The carriage of a belt-driven scanner straddles its rail like a tunnel. Each end of that tunnel needs closing against rust flakes, and whatever closes it also meets the end buffer. We make 80 a year.

Datum is the rail's axis, y across and z up. The carriage's end face spans y = −35 to 35 and z = 6 to 33, round a tunnel that is 34 mm wide and reaches up to z = 21.4. It has M3 threads at (±17, 27.5) and (±30.5, 18.5). The rail is 32 mm wide and its top is at z = 16. A belt 9 mm wide runs above it, from z = 20.2 to 21.4. The rubber buffer is 6 mm across at its foot and 5 mm at the end that strikes, centred at (0, 25.8).

If the drive runs on at peak it pushes with 150 N. Nothing may stand out beyond the striking face.

The buffer strikes above the belt slot, where the carriage's solid roof stands behind the plate. So 150 N doesn't bend it and only presses on it, with about 150/(π x 2.5²) = 7.6 MPa, which is little for 6061. The 6 mm of thickness gives 3 mm to sink the screw heads and 3 mm under them.

The opening follows rail and belt closely, to keep flakes out. It leaves 1 mm round the rail, and 2 mm beside and 0.8 mm above the belt. The slot ends at z = 22.2, just below the lower edge of the buffer's striking end at 23.3, so the buffer always meets solid metal.

Four M3 screws sit in counterbores 3 mm deep, so their heads are flush. The outline matches the carriage's end face. There are also two M3 threads in the top edge. The plate is milled and hard anodised, with 2.1 mm radii in the opening for a small cutter.

The part in CadQuery (millimetres):

```python
"""Carriage end. Shuts the carriage's tunnel round rail and belt, and meets the buffer; X = 0 on the carriage."""

from math import radians, tan
import cadquery as cq

PITCH = {2.5: 0.45, 3: 0.5, 4: 0.7, 5: 0.8, 6: 1.0, 8: 1.25}  # ISO metric coarse
CLEAR = {3: 3.4, 4: 4.5, 5: 5.5, 6: 6.6, 8: 9.0}  # ISO 273 medium
HEAD = {3: 5.5, 4: 7.0, 5: 8.5, 6: 10.0, 8: 13.0}  # ISO 4762


def both(*points):
    """Each point and its mirror image across the middle line."""
    return [(side * p[0], *p[1:]) for p in points for side in (1, -1)]


RAIL_W = 32
PULLEY_Z = 11
BELT_BACK_R = 10.4
CARRIAGE_REAR = -35
CARRIAGE_FRONT = 35
CARRIAGE_LOW = 6
CARRIAGE_TOP = 33
CARRIAGE_END_T, CARRIAGE_END_SCREWS, CARRIAGE_END_HOLES = 6, both((17, 27.5), (30.5, 18.5)), (6, -6)


def oblong(y0, y1, z0, z1, radius):
    """A block as thick as the plate, with its corners rounded."""
    return (
        cq.Workplane("YZ")
        .center((y0 + y1) / 2, (z0 + z1) / 2)
        .rect(y1 - y0, z1 - z0)
        .extrude(CARRIAGE_END_T)
        .edges("|X")
        .fillet(radius)
    )


def tapped(m, depth):
    """A blind thread; its core hole goes three pitches deeper."""
    core = m - PITCH[m]
    core_depth = depth + 3 * PITCH[m]
    tip = core_depth + core / 2 / tan(radians(59))
    return (
        cq.Workplane("XZ")
        .polyline([(0, 0), (m / 2, 0), (m / 2, -depth), (core / 2, -depth), (core / 2, -core_depth), (0, -tip)])
        .close()
        .revolve(360, (0, 0), (0, 1))
    )


BELT_BACK_Z = PULLEY_Z + BELT_BACK_R
TUNNEL_HALF = RAIL_W / 2 + 1

plate = (
    oblong(CARRIAGE_REAR, CARRIAGE_FRONT, CARRIAGE_LOW, CARRIAGE_TOP, 1)
    .cut(oblong(-TUNNEL_HALF, TUNNEL_HALF, 0, TUNNEL_HALF, 2.1))
    .cut(oblong(-6.5, 6.5, 0, BELT_BACK_Z + 0.8, 2.1))
    .copyWorkplane(cq.Workplane("YZ", origin=(CARRIAGE_END_T, 0, 0)))
    .pushPoints(CARRIAGE_END_SCREWS)
    .cboreHole(CLEAR[3], HEAD[3] + 1, 3)
)
for y in CARRIAGE_END_HOLES:
    plate = plate.cut(tapped(3, 5).translate((CARRIAGE_END_T / 2, y, CARRIAGE_TOP)))

result = plate
```
